We have two hot spots in the drone and want one pad for both.

The first is under each of four motor controllers. The board's live underside lies 1.7 mm above a flat raised seat in the cast housing; the seat is 15.9 by 30.9 mm. The second is a 4 W radio module, 24 by 34 mm on top, with 1.6 mm between it and a cast lid.

The pad must lead heat across, insulate 51.8 V, and take up casting and board tolerances without bending the board. It has to stay in place while the board or lid is lowered on to it, and through years of rotor vibration. That makes five an aircraft, 100,000 a year.

Both gaps are close enough for one thickness. A 2 mm pad is squeezed to 1.7 mm under the controller and to 1.6 mm under the lid, which is 15% and 20%. That keeps contact on both faces while the soft sheet takes up tolerance.

The material is ceramic-filled silicone: the filler conducts heat, and the sheet insulates the live board from the casting. It is self-adhesive, so it stays put when the parts close over it.

The outline is 14 × 30 mm. On the smaller seat that leaves about 1 mm at each side and 0.5 mm at each end, so the pad bears over its whole area without hanging off the edge. It also lies wholly on the radio module. The corners are rounded to 2 mm. A flat shape like this is cut from sheet on a steel-rule die, with no mould to pay for.

The model, in CadQuery:

```python
"""Thermal pad."""

import cadquery as cq

# self-adhesive, ceramic-filled silicone
result = (
    cq.Workplane("XY")
    .box(14, 30, 2, centered=(True, True, False))
    .edges("|Z")
    .fillet(2)
)
```
